A cabinet door is held open by a flat slotted stay, which slides on a fixed pivot just inside the cabinet. The pivot stands on a floor of 3 mm welded aluminium sheet, and the stay's underside runs 40 mm above that floor; a shoulder screw with 4.5 mm of M5 thread passes through the slot. If someone pulls the open door hard, the stay pushes sideways with about 350 N, some 42 mm above the floor. Twelve cabinets are built a year, for indoor use.

This is a short pillar with a thread in its top, and it has to be welded to an aluminium floor. That settles the material, 6061 bar, turned and faced to 40 mm.

The sideways push sets the diameter. At the floor, 350 x 42 = 14.7 N m on a 20 mm round is 14 700 / 785 = 19 MPa, low enough for aluminium softened by welding. A 10 mm pillar would see eight times as much, about 150 MPa. The larger foot also gives a longer weld on the thin sheet.

The flat 20 mm top is what the stay slides on. In its middle is an M5 thread 10 mm deep. The screw uses 4.5 of it, so its shoulder always seats on the post before the thread bottoms, and the stay stays free to move.

The part in OpenSCAD (millimetres):

```openscad
// Stay post. Welded on the cabinet's floor; the stay slides on its top, z = 0.

$fn = 96;

LUG_T = 5;
STAY_LUG_T = 10;
STAY_POST_D = 20;
CAB_Z = 75;
CAB_BASE_T = 3;
CAB_SILL = 113;
CAB_FLOOR = CAB_Z + CAB_BASE_T;
STAY_POST_TOP = CAB_SILL - LUG_T + STAY_LUG_T;
eps = 0.01;

module disc(d, z0, z1) {
    translate([0, 0, z0])
        cylinder(d = d, h = z1 - z0);
}

difference() {
    disc(STAY_POST_D, CAB_FLOOR - STAY_POST_TOP, 0);
    disc(5, -10, eps);
}
```
